A bought drive wheel has to go on a bought gearhead's shaft, and this hub joins them. The gearhead's bearings carry the wheel, so the hub has none.

Datum: the shoulder on the shaft, 20 mm across.
- Shaft: 15 mm, 27 mm long from the shoulder, with a 5 × 5 × 22 mm key standing 2 mm proud and an M5 thread in its end. A 24 mm washer goes under the end screw.
- Wheel: a 6 mm web with a 30 mm centring bore and four 5.5 mm holes on a 43 mm circle. The web's near face must lie 21 mm from the shoulder.
- Wheel screws are M5 × 12, put in from outside.

Peak torque is 8 N m in both directions. The tyre brings up to 300 N across the shaft. The wheel must come off without disturbing the hub. Make 300 a year.

All faces that matter are round and share one axis, so the hub is turned from C45 bar in two set-ups, and the keyway is broached. The key sees 8/0.0075 = 1,070 N over 22 × 2 mm, or 24 MPa.

The hub is 28 mm long, 1 mm more than the shaft. The end washer therefore presses on the hub, not on the shaft, and clamps it against the shoulder.

A 28 mm nose leaves 4.2 mm of steel over the keyway. The 56 mm flange is 6 mm thick: a 12 mm screw passes the 6 mm web and fills the thread without coming out behind. The flange's outer face lies at 21 mm, as the wheel needs.

Beyond it a 29.96 mm pilot, 7 mm long, centres the web over its full thickness, so the screws only clamp. Small chamfers ease both fits.

The model, in CadQuery:

```python
"""Hub. Its origin is the face that meets the shoulder of the gearhead's shaft."""

import cadquery as cq

SHAFT = (15, 35)
KEY = (5, 22, 3, 2.3)  # DIN 6885: size, length, depth in shaft and in hub
HUB_NOSE, HUB_FLANGE, HUB_PILOT, HUB_PCD, HUB_LEAD = (28, 15), (56, 6), (30, 7), 43, 0.5
HUB_FACE = HUB_NOSE[1] + HUB_FLANGE[1]
HUB_L = HUB_FACE + HUB_PILOT[1]  # 1 past the shaft's end, so that the end screw clamps the hub on the shaft's shoulder


def turned(*points):
    """A round body from its profile of radii and heights."""
    return cq.Workplane("XZ").polyline(points).close().revolve(360, (0, 0, 0), (0, 1, 0))


HUB_PILOT_D = HUB_PILOT[0] - 0.04

r, nose, flange, pilot = SHAFT[0] / 2, HUB_NOSE[0] / 2, HUB_FLANGE[0] / 2, HUB_PILOT_D / 2
hub = turned((r + HUB_LEAD, 0), (nose - HUB_LEAD, 0), (nose, HUB_LEAD), (nose, HUB_NOSE[1]), (flange, HUB_NOSE[1]), (flange, HUB_FACE),
             (pilot, HUB_FACE), (pilot, HUB_L - HUB_LEAD), (pilot - HUB_LEAD, HUB_L), (r, HUB_L), (r, HUB_LEAD))
hub = hub.cut(cq.Workplane("XY").box(r + KEY[3], KEY[0], HUB_L, centered=(False, True, False)))
hub = (
    hub.copyWorkplane(cq.Workplane("XY", origin=(0, 0, HUB_FACE)))
    .polarArray(HUB_PCD / 2, 45, 360, 4)
    .hole(5)
)

result = hub
```
